An angle sensor reads a small magnet on the end of a steel motor shaft. This part holds the magnet there.

- Shaft end: bore 6.1 mm, 2.5 mm deep. The smallest shaft is 8 mm across at the end.
- Magnet: disc 6 x 2.5 mm, magnetised across its diameter.
- Sensor board: 7.7 mm from the shaft's end. The magnet's face must lie 2.2 mm from it.
- The steel must not draw off the magnet's field.
- Both joints are bonded. The part turns at up to 4,200 rpm, at up to about 115 °C.
- 1,200 a year.

The magnet's face has to stand 7.7 - 2.2 = 5.5 mm off the shaft, and what lies between must not carry its field. Brass is non-magnetic, stands the heat and turns quickly from rod.

The body is 8 mm across and 5.5 mm long. A pocket 2.5 mm deep takes the magnet flush, which leaves 3 mm of brass between magnet and steel. The pocket is 6.1 mm across, with 0.05 mm all round for adhesive, and its wall is 0.95 mm thick, so the magnet is held at the sides as well as by the bond.

A 6 mm spigot centres the holder in the shaft. It is 2.2 mm long in a 2.5 mm bore, so the shoulder seats on the shaft's end and sets the sensor's gap, while spare adhesive has somewhere to go.

The part in build123d (millimetres):

```python
"""Magnet holder."""

from build123d import *

EDGE = 0.5
BOND_GAP = 0.1
MAGNET_D = 6
MAGNET_T = 2.5
HOLDER_D, HOLDER_L = 8, 5.5  # brass, so that the steel shaft doesn't short the magnet's field


def half_section(outside, inside=(), edge=EDGE):
    """Half of a round piece's section, from steps (diameter, from z, to z), with its outer corners chamfered."""
    with BuildSketch() as section:
        for steps, mode in ((outside, Mode.ADD), (inside, Mode.SUBTRACT)):
            for d, z0, z1 in steps:
                with Locations((0, z0)):
                    Rectangle(d / 2, z1 - z0, align=Align.MIN, mode=mode)
        face = section.face()
        corners = [v for v in face.vertices() if v.X > 0
                   and sum(face.is_inside((v.X + a, v.Y + b)) for a in (-0.005, 0.005) for b in (-0.005, 0.005)) == 1
                   and all(e.length > 2.1 * edge for e in face.edges() if e.distance_to(v) < 1e-6)]
        if edge and corners:
            chamfer(corners, edge)
    return Plane.XZ * section.sketch


outside = [(MAGNET_D, 0.3 - MAGNET_T, 0), (HOLDER_D, 0, HOLDER_L)]
inside = [(MAGNET_D + BOND_GAP, HOLDER_L - MAGNET_T, HOLDER_L)]
edge = 0.3

with BuildPart() as piece:
    revolve(half_section(outside, inside, edge), Axis.Z)

result = piece.part
```
